Track tension on our crawler is set by pumping grease behind a piston. You design the cylinder. Datum: the face of a spring plate on which its rear shoulder rests; forward is positive.

- The plate is 12 mm thick at its 36 mm bore and must be a press fit. Behind it lies a spring of 36 mm inside diameter.
- A pull rod with an M20 thread, 30 long, enters from the rear to a shoulder at -42, and holds 29 kN.
- The piston is 39.9 thick and 134.5 long, with a 40 mm seal. It moves 60. The yoke on its front end comes back to 162.5.
- A wiper, 40 × 50 × 5, closes the mouth.
- The M10 × 1 grease valve points sideways through a frame window from -23 to 44, while the cylinder recoils 25 to the rear.

Thrust peaks at 40 kN. Outside there is mud. 400 a year.

40 kN on a 40 mm bore is 318 bar. With 58 mm outside, the wall is 9 mm thick and the hoop stress at the bore is 31.8 × (29² + 20²) / (29² - 20²) = 89 MPa, easy for C45. Barrel and rear stub are turned as one, so no weld or joint has to hold grease.

The bore's floor lies at 28 and the mouth at 158. The piston then bottoms on the floor while the yoke is still 4.5 mm away. With the piston 60 mm out, 70 mm of it is still inside.

The valve sits at 17, so it stays in the window through the recoil. It has a milled spot face for its seal. It feeds a pocket, 20 mm wide and 18 deep, in the floor, so grease can get behind a piston that is right back.

The stub is 36.06 mm in the plate for the press fit, then 34 mm inside the spring. It is tapped M20, 34 mm deep, and 14 mm of solid steel parts that hole from the pocket.

The part in FreeCAD (millimetres):

```python
"""Grease cylinder. The valve feeds a pocket in its floor, so that the grease has a way in when the piston is right back."""

import FreeCAD as App
import Part
from FreeCAD import Vector

EDGE = 0.5
HEAD_D = 20
SEAT_PILOT = (34, 15)
REACTION_T = 15
RECESS = 3
STUD_D = 20
STUD_PITCH = 2.5
CYLINDER_D, CYLINDER_BORE, CYLINDER_L, CYLINDER_FLOOR, POCKET = 58, 40, 158, 28, (20, 18)
STUB_D = 36
STUB_PRESS = 0.06
STUB_L = 42
STUB_TAP = 34
NIPPLE_AT = 17
NIPPLE_FLAT = 27
WIPER = (40, 50, 5)


def turned(outline):
    """Revolved about z."""
    points = [Vector(r, 0, z) for r, z in outline]
    section = Part.Face(Part.makePolygon(points + [points[0]]))
    return section.revolve(Vector(0, 0, 0), Vector(0, 0, 1), 360)


STUB_R, STUB_DRILL = (STUB_D + STUB_PRESS) / 2, STUB_TAP + 4
CYLINDER_STUB = [(SEAT_PILOT[0] / 2 - 1, -STUB_L), (SEAT_PILOT[0] / 2, 1 - STUB_L), (SEAT_PILOT[0] / 2, RECESS - REACTION_T), (STUB_R - EDGE, RECESS - REACTION_T + EDGE), (STUB_R, RECESS - REACTION_T + 2),
                 (STUB_R, 0), (CYLINDER_D / 2 - 1, 0), (CYLINDER_D / 2, 1)]
CYLINDER_MOUTH = [(CYLINDER_D / 2 - 1, CYLINDER_L), (CYLINDER_D / 2, CYLINDER_L - 1)]
CYLINDER_INSIDE = [*[(r, CYLINDER_L - depth) for r, depth in ((WIPER[1] / 2 + EDGE, 0), (WIPER[1] / 2, EDGE), (WIPER[1] / 2, WIPER[2]), (CYLINDER_BORE / 2 + 1.5, WIPER[2]), (CYLINDER_BORE / 2, WIPER[2] + 4))],
                   (CYLINDER_BORE / 2, CYLINDER_FLOOR)]
NIPPLE_SEAT = Vector(NIPPLE_FLAT, 0, NIPPLE_AT)

cylinder = turned([(0, -STUB_L), *CYLINDER_STUB, *reversed(CYLINDER_MOUTH), *CYLINDER_INSIDE, (0, CYLINDER_FLOOR)])
cylinder = cylinder.cut(Part.makeCylinder(POCKET[0] / 2, POCKET[1], Vector(0, 0, CYLINDER_FLOOR - POCKET[1])))
# M20 for the tie rod
cylinder = cylinder.cut(Part.makeCylinder(STUD_D / 2, STUB_TAP, Vector(0, 0, -STUB_L)))
cylinder = cylinder.cut(Part.makeCylinder((STUD_D - STUD_PITCH) / 2, STUB_DRILL, Vector(0, 0, -STUB_L)))
# spot face and M10 x 1 for the valve
cylinder = cylinder.cut(Part.makeCylinder(HEAD_D / 2, CYLINDER_D, NIPPLE_SEAT, Vector(1, 0, 0)))
cylinder = cylinder.cut(Part.makeCylinder(10 / 2, NIPPLE_FLAT, NIPPLE_SEAT, Vector(-1, 0, 0)))

result = cylinder
Part.show(result)
```
